A lift gearbox needs a lid that also holds the inner bearings of its three shafts. Datum: the joint face, with x along the case and y across it, from the point midway between the crank shafts.

- The case's joint face runs from x -221 to 171 and y ±89.5, with 12 mm corners. It is open 169 mm wide round each crank shaft and 54 mm wide round the pinion.
- The case has M8 holes 20 mm deep at x -200, y ±70, at x 0, y ±72 and at x 157, y ±76. Its two 8 mm dowels, at x -160, y ±70, stand 10 mm out of the joint face.
- Crank shafts at x ±80, y 0: roller bearings 72 mm outside, 17 mm wide, about 8 kN radial each. These shafts end inside.
- Pinion shaft at x -181.25, y 0: a sealed ball bearing 52 mm outside, 15 mm wide. Its 25 mm shaft leaves through the lid.
- All outer rings slide in, and each shaft needs about 0.3 mm of end float.
- The gears need their centres held when the lid is refitted.
- The box is packed with grease and opened for service.
- Make 400 a year.

The lid is a bearing carrier first and a cover second. I mill it from 22 mm aluminium 6061-T6. A crank bearing presses on its seat with 8,000 / (72 × 17) = 6.5 MPa, which aluminium takes easily.

All bearing seats are cut from the joint face in one clamping, so their centres agree. They are 0.02 mm over the bearing's size, and 17.3 and 15.3 mm deep, which sets the end float. Behind the crank bearings a 64 mm recess frees the inner ring and leaves a closed wall of 3 mm. The pinion's seat opens into a 46 mm through hole; its bearing brings its own seals.

Two reamed 8.02 mm holes, 140 mm apart, fit dowels in the case and restore the centres. Six M8 screws sit in counterbores 9 mm deep. Two tapped M8 holes let the same screws, which are 30 mm long, push the lid 30 - 22 = 8 mm along its dowels; the last 2 mm it slides off by hand.

CAD program (CadQuery, mm):

```python
"""Gear lid. Its joint face lies at z = -49, and its outer face at z = -71."""

import cadquery as cq

CRANK_BEARING = (35, 72, 17)
PINION_BEARING = (25, 52, 15)
FIT = 0.02
MODULE = 2.5
GEAR_TEETH = 64
PINION_TEETH = 17
CRANK_Y = MODULE * GEAR_TEETH / 2
SYNC_Y = -CRANK_Y - MODULE * (GEAR_TEETH + PINION_TEETH) / 2
CASE_ENDS = (-221, 171)
CASE_H = 179
CASE_T = 49
LID_T = 22
LEAD_IN = 0.5
END_FLOAT = 0.3
SIDES = (1, -1)
CLEAR = {3: 3.4, 4: 4.5, 5: 5.5, 6: 6.6, 8: 9, 10: 11, 12: 13.5}
DOWEL_FREE = 8.02

CRANK_AXES, PINION_AXIS = [(-CRANK_Y, 0), (CRANK_Y, 0)], (SYNC_Y, 0)
LID_SCREWS = [(x, s * y) for x, y in ((-200, 70), (0, 72), (157, 76)) for s in SIDES]
LID_DOWELS = [(-160, s * 70) for s in SIDES]
JACKING_SPOTS = [(-200, -40), (160, 45)]  # two lid screws, turned in here, push the lid 8 mm along its dowels, which reach 10 mm into it
CRANK_BORE = CRANK_BEARING[1] + FIT
PINION_BORE = PINION_BEARING[1] + FIT
LID_SINK = (15, 9)


def make_gear_lid():
    joint_face = cq.Workplane("XY", origin=(0, 0, -CASE_T))
    outer_face = cq.Workplane("XY", origin=(0, 0, -CASE_T - LID_T))

    lid = (
        joint_face.center(sum(CASE_ENDS) / 2, 0)
        .rect(CASE_ENDS[1] - CASE_ENDS[0], CASE_H)
        .extrude(-LID_T)
        .edges("|Z")
        .fillet(12)
    )

    # bearing seats, each with a lead-in at its mouth
    lid = (
        lid.copyWorkplane(joint_face)
        .pushPoints(CRANK_AXES)
        .hole(CRANK_BORE, CRANK_BEARING[2] + END_FLOAT)
        .pushPoints([PINION_AXIS])
        .hole(PINION_BORE, PINION_BEARING[2] + END_FLOAT)
        .faces(">Z")
        .edges("%CIRCLE")
        .filter(lambda e: e.radius() > PINION_BEARING[1] / 2)
        .chamfer(LEAD_IN)
    )

    # reliefs behind the bearings, then the screw, dowel and jacking holes
    lid = (
        lid.copyWorkplane(joint_face)
        .pushPoints(CRANK_AXES)
        .hole(64, CRANK_BEARING[2] + 2)
        .pushPoints([PINION_AXIS])
        .hole(46)
        .pushPoints(LID_SCREWS)
        .hole(CLEAR[8])
        .pushPoints(LID_DOWELS)
        .hole(DOWEL_FREE)
        .pushPoints(JACKING_SPOTS)
        .hole(8)
    )

    # screw head sinks in the outer face
    return (
        lid.copyWorkplane(outer_face)
        .pushPoints(LID_SCREWS)
        .circle(LID_SINK[0] / 2)
        .cutBlind(LID_SINK[1])
    )


result = make_gear_lid()
```
